A furnace cabinet is serviced through two openings in its rear wall. One removable part closes both.

- Datum: the openings' mid-height on the cabinet's centreline; x is positive toward the electrics.
- Gas opening: x = -540 to -194 mm. Electrics opening: x = -135 to 535 mm. Both reach 202.5 mm up and down.
- The wall has M4 threads at x = 0, ±260 and ±520 mm, 213.5 mm above and below the datum.
- The wall is flat to x = ±575 mm, 232 mm up and 262 mm down.
- About 60 m³/h of cooling air, half of the estimated total, enters the electrics here. The fans draw it off at the top of the compartment. The gas side has its own vents.
- The electrics stand on the front of a mounting plate, 188 mm inside the wall's outer face. It reaches from x = -105 to 495 mm, 182.5 mm up and 187.5 mm down.
- Mains parts lie behind and no switch guards this opening: removal must need a tool, and no finger may get in.
- A metal cover must be earthed. The cabinet's floor has an M5 earth stud for it at x = 330 mm, 260.5 mm below the datum and 90 mm inside the wall's outer face.
- One person lifts it off.
- Make 60 a year.

The wall is flat and already has its threads, so the cover can be a flat sheet: 1.5 mm DC01, laser-cut and powder-coated, with no folds. It weighs about 5.8 kg (1.12 × 0.445 × 0.0015 × 7,850, less the slots), which one person can hold.

At 1,120 x 445 mm it laps the openings by at least 20 mm all round. Ten 4.5 mm holes match the threads. Screws every 260 mm hold the thin sheet against the wall, and they make removal a job for a tool.

The screws can't be trusted to bond the sheet through the powder: with no earth of its own, a loose mains wire could make it live. So before it is coated, an M5 x 16 stud is welded to its inner face at x = 490 mm, 112.5 mm below the middle, where it clears the slots and the opening's edge. The stud is kept free of powder and takes a 4 mm² earth strap, 330 mm long, from the floor's stud. The strap's slack lets the cover be set down before the strap is undone.

Air enters by two rows of 24 slots, 40 x 5 mm, too narrow for a finger. Their 93 cm² pass 60 m³/h at 0.0167 / 0.0093 = 1.8 m/s. They lie only over the electrics opening, 70 to 170 mm below the middle. Since the fans draw at the top, the air has to rise through the compartment. But the mounting plate faces the slots over their whole height, so air can rise behind it and cool only its back. How much gets under and beside the plate to the devices in front is open until their temperature is measured at full load. The gas side stays closed, as it has its own vents.

The part in CadQuery (millimetres):

```python
"""Rear cover."""

import cadquery as cq

SHEET = 1.5  # painted steel
SIDES = (-1, 1)
CLEAR = {3: 3.4, 4: 4.5, 5: 5.5, 6: 6.6, 8: 9, 14: 14.5, 16: 17.5}  # clearance holes
CORNER = 4  # of flat covers
VENT_L, VENT_W, VENT_PITCH, VENTS = 40, 5, 20.7, 24
VENT_ROW = 60
DOOR_X = 200
COVER_L, COVER_H = 1120, 445
COVER_SCREWS = [(x, s * (COVER_H / 2 - 9)) for x in range(-520, 521, 260) for s in SIDES]
EARTH_AT, EARTH_D, EARTH_L = (490, -112.5), 5, 16  # M5 weld stud for the earth strap, kept free of powder
STUD_SEAT, STUD_FLANGE = 13, 1  # its wide flange

stud = (
    cq.Workplane("XY", origin=(*EARTH_AT, SHEET))  # on the inner face
    .circle(STUD_SEAT / 2)
    .extrude(STUD_FLANGE)
    .faces(">Z")
    .workplane()
    .circle(EARTH_D / 2)
    .extrude(EARTH_L - STUD_FLANGE)
)

cover = (
    cq.Workplane("XY")
    .box(COVER_L, COVER_H, SHEET, centered=(True, True, False))
    .edges("|Z")
    .fillet(CORNER)
    .faces(">Z")
    .workplane(origin=(0, 0, SHEET))
    .pushPoints(COVER_SCREWS)
    .hole(CLEAR[4])
    .faces(">Z")
    .workplane(origin=(DOOR_X, -2 * VENT_ROW, SHEET))
    .rarray(VENT_PITCH, VENT_ROW, VENTS, 2)
    .slot2D(VENT_L, VENT_W, 90)
    .cutThruAll()
    .union(stud)
)

result = cover
```
